- Operating panel in a circuit breaker's front cover. Datum: x from the breaker's middle, z above the shelf, depth behind the face at x = 0.
- Cover: opening 120.4 x 217.4, centred at x −10, z 126.5; face bowed to R1290. Bosses for 2.9 tapping screws at x −76 and 56, z 40 and 190, depth 12.5.
- Charging handle: grip 14.8 wide at x −56, z 78 to 212, skirt down to 22. It swings 68° forward about z 100, depth 55.
- Two buttons, 27 x 28, at x 26.5, z 143.5 and 187. Side flanges rest at depth 6.5; 50 N presses them 5.5 back to a steel plate at depth 13.5.
- Two flags show at x 13 to 40, z 87 to 98 and 212.5 to 223.
- Fault indicator at x −36, z 218: head 7.5, stem 6, O-ring 4.5 x 1 in a 4.6 groove. It slides 5.5; friction holds it.
- IP20; 4000 a year.

One moulding guides both buttons and the indicator, so their places agree without adjustment. PC-ABS V0 is tough and flame retardant, and it moulds wells, trough and sleeve in one shot.

- **Face:** 2.5 thick, bowed like the cover, with 0.3 of gap round the edge. Four ears reach behind the cover and are screwed from the rear, so no screw shows.
- **Handle:** a trough 16 wide leaves 0.6 on each side of the grip. Its back is open down to the lower end, where the skirt swings through.
- **Buttons:** each well has 0.25 of play all round, and its rear edge stops the flanges. Two bosses between the wells carry the steel plate.
- **Indicator:** a bore of 6.3 to 6.2 squeezes the O-ring's 1 mm cord by about 0.2, which gives the friction. An 18° lead-in from 6.8 lets the ring enter uncut. The front mould half forms the whole bore, so no parting line crosses the ring's path.

The part in build123d (millimetres):

```python
"""Centre panel. y points to the rear, and y = 0 lies 52 behind the face at x = 0."""

from math import cos, radians, sin, tan
from build123d import *

def polar(p, r, a):
    return (p[0] + r * cos(radians(a)), p[1] + r * sin(radians(a)))


def grown(box, by):
    return (box[0] - by, box[1] + by, box[2] - by, box[3] + by)


O = (0, 0)
REAR = (0, 1, 0)
CUT = Mode.SUBTRACT
DRAFT = 0.5
SHUT_OFF = 3  # the lean of an edge along which a mould's halves shut on each other
SMALL_HOLE, SMALL_PILOT, SMALL_BOSS = 3.2, 2.4, 6  # for tapping screws of 2.9
WALL = 2.5
NOSE_HALF = 134
FACE_Y, FACE_R = -52, 1290
PANEL = (-70, 50, 18, 235)
TROUGH = (-64, -48, 21, 231)
PANEL_SCREWS, PANEL_BACK, PANEL_EAR, PANEL_EAR_H = [(x, z) for x in (-76, 56) for z in (40, 190)], -41, -37.5, 16
BUTTON_X, BUTTON_W, BUTTON_H, BUTTON_Z = 26.5, 27, 28, {"open": 187, "close": 143.5}
BUTTON_RIM = -44
BUTTON_TRAVEL = 5.5
BUTTON_PLATE_Y = BUTTON_RIM + BUTTON_TRAVEL
BUTTON_SCREWS = [(19, 165.3), (34, 165.3)]
FLAG_WINDOWS = [(212.5, 223), (87, 98)]
INDICATOR = (-36, 218)
INDICATOR_D = 7.5
INDICATOR_STEM = 6
INDICATOR_SLEEVE = (-48.5, -40)
INDICATOR_BORE, INDICATOR_MOUTH, INDICATOR_LEAD = INDICATOR_STEM + 0.3, 6.8, 18  # the O-ring's bore, and its lead-in to ISO 3601-2
GRIP_Z = (78, 212)
SKIRT_Z = TROUGH[2] + 1


def front(y=0):
    return Plane.XZ.offset(-y)


def top(z=0):
    return Plane.XY.offset(z)


def about(u, v, w, h):
    return (u - w / 2, u + w / 2, v - h / 2, v + h / 2)


def outline(*corners, mode=Mode.ADD):
    """A polygon in the open sketch; a corner's third number is its radius."""
    if sum(a[0] * b[1] - a[1] * b[0] for a, b in zip(corners, corners[1:] + corners[:1])) < 0:
        corners = corners[::-1]
    face = Face(Wire.make_polygon([c[:2] for c in corners]))
    for c in corners:
        if len(c) > 2:
            face = face.fillet_2d(c[2], [face.vertices().sort_by_distance((c[0], c[1], 0))[0]])
    add(face, mode=mode)


def rect(box, r=0, mode=Mode.ADD):
    outline(*[(box[u], box[v], r)[:3 if r else 2] for u, v in ((0, 2), (1, 2), (1, 3), (0, 3))], mode=mode)


def discs(d, *centres, mode=Mode.ADD):
    with Locations(*centres):
        Circle(d / 2, mode=mode)


def sector(centre, inner, outer, a, b, mode=Mode.ADD):
    rim, hub = [[polar(centre, r, t) for t in (a, (a + b) / 2, b)] for r in (outer, inner)]
    edges = [Edge.make_line(hub[0], rim[0]), Edge.make_three_point_arc(*rim), Edge.make_line(rim[2], hub[2])]
    add(Face(Wire(edges + ([Edge.make_three_point_arc(*hub[::-1])] if inner else []))), mode=mode)


def raised(sketch, plane, depth, draft=0, mode=Mode.ADD):
    """Extrudes a sketch from its plane; with draft, its walls lean in."""
    bodies = [Solid.extrude(face, plane.z_dir * depth) for face in sketch.faces()]
    if draft:
        bodies = [b.draft([f for f in b.faces() if abs(f.normal_at().dot(plane.z_dir)) < 0.5], plane, draft if depth > 0 else -draft) for b in bodies]
    add(bodies, mode=mode)


def pads(plane, boxes, depth, draft=0, r=0, mode=Mode.ADD):
    with BuildSketch(plane) as sketch:
        for box in boxes:
            rect(box, r)
    raised(sketch.sketch, plane, depth, draft, mode)


def pad(plane, box, depth, draft=0, r=0, mode=Mode.ADD):
    pads(plane, [box], depth, draft, r, mode)


def bosses(plane, d, centres, depth, draft=0, mode=Mode.ADD):
    with BuildSketch(plane) as sketch:
        discs(d, *centres)
    raised(sketch.sketch, plane, depth, draft, mode)


def holes(plane, d, centres, depth, draft=0):
    bosses(plane, d, centres, depth, draft, CUT)


def blend(piece, r, longer=0, where=lambda middle: True):
    """Rounds a piece's sharp inside corners, or those that are longer than so much and have their middles there."""
    normals = {edge: [] for edge in piece.edges()}
    for face in piece.faces():
        for edge in face.edges():
            normals[edge].append(face.normal_at(edge @ 0.5))
    sharp = [(edge, ways[0] - ways[-1]) for edge, ways in normals.items() if edge.length > longer and where(edge @ 0.5) and ways[0].get_angle(ways[-1]) > 30]
    fillet([edge for edge, aside in sharp if piece.part.is_inside(edge @ 0.5 + aside * 0.03)], r)


def bow(first, second, box=(-150, 150, -5, 320), r=0):
    """What lies between two depths behind the bowed front face, within a box of the front view."""
    with BuildPart() as layer:
        with BuildSketch(top(-10)):
            sector((0, FACE_Y + FACE_R), FACE_R - second, FACE_R - first, 262, 278)
        extrude(amount=340)
        pad(front(20), box, 120, r=r, mode=Mode.INTERSECT)
    return layer.part


def ear_lanes():
    """Two bands across the centre panel, whose leaning sides are the edges of its ears and their legs."""
    with BuildPart() as p:
        pads(front(PANEL_EAR), [about(0, z, 2 * NOSE_HALF, PANEL_EAR_H) for _, z in PANEL_SCREWS[:2]], 20, -SHUT_OFF)
    return p.part


buttons = [about(BUTTON_X, z, BUTTON_W, BUTTON_H) for z in BUTTON_Z.values()]
ears = [(PANEL[x > 0], 1 if x > 0 else -1, x) for x, _ in PANEL_SCREWS[::2]]
ledge, throat = (INDICATOR[0], INDICATOR_SLEEVE[0], INDICATOR[1]), (INDICATOR_BORE / 2, (INDICATOR_MOUTH - INDICATOR_BORE) / 2 / tan(radians(INDICATOR_LEAD)))
with BuildPart() as legs:
    pads(front(PANEL_EAR), [(edge - 1.6 * s, edge, *PANEL[2:]) for edge, s, _ in ears], 14, -1)
    add(ear_lanes(), mode=Mode.INTERSECT)
with BuildPart() as lugs:
    pads(front(PANEL_EAR), [(edge - s, x + 5 * s, *PANEL[2:]) for edge, s, x in ears], 2)
    add(ear_lanes(), mode=Mode.INTERSECT)
with BuildPart() as p:
    pad(front(PANEL_BACK), grown(TROUGH, 1.8), 12, -1)
    pads(front(BUTTON_RIM - 1.5), [grown(box, 2) for box in buttons], 8, -1)
    bosses(front(BUTTON_PLATE_Y), SMALL_BOSS, BUTTON_SCREWS, 14, -1)
    bosses(front(INDICATOR_SLEEVE[1]), INDICATOR_STEM + 4.5, [INDICATOR], 12, -1)
    add(legs.part)
    add(bow(-30, 1), mode=CUT)
    add(bow(0, WALL))
    blend(p, 0.6)
    pad(front(PANEL_EAR), PANEL, 15, DRAFT, mode=Mode.INTERSECT)
    add(lugs.part)
    pad(front(PANEL_BACK - 1.5), TROUGH, 12, -1, mode=CUT)
    pad(front(PANEL_BACK), (*TROUGH[:3], GRIP_Z[1] + 1), 2, mode=CUT)
    add(bow(WALL, 15, (*TROUGH[:2], PANEL[2], SKIRT_Z)), mode=CUT)  # the handle's skirt swings down through here
    pads(front(BUTTON_RIM - 1.5), [grown(box, 0.25) for box in buttons], 10, -DRAFT, 1.5, CUT)
    pads(front(-48), [(*buttons[0][:2], *window) for window in FLAG_WINDOWS], 5, r=1, mode=CUT)
    holes(front(INDICATOR_SLEEVE[0]), INDICATOR_D + 0.6, [INDICATOR], 5, -1)
    with BuildSketch(Plane(ledge)) as bore:
        outline(O, (INDICATOR_MOUTH / 2, 0), (*throat, 1), polar(throat, 10, 90 + DRAFT), (0, 10))
    revolve(bore.sketch, Axis(ledge, REAR), mode=CUT)
    holes(front(PANEL_EAR), SMALL_HOLE, PANEL_SCREWS, 2)
    holes(front(BUTTON_PLATE_Y), SMALL_PILOT, BUTTON_SCREWS, 11, DRAFT)

result = p.part
```
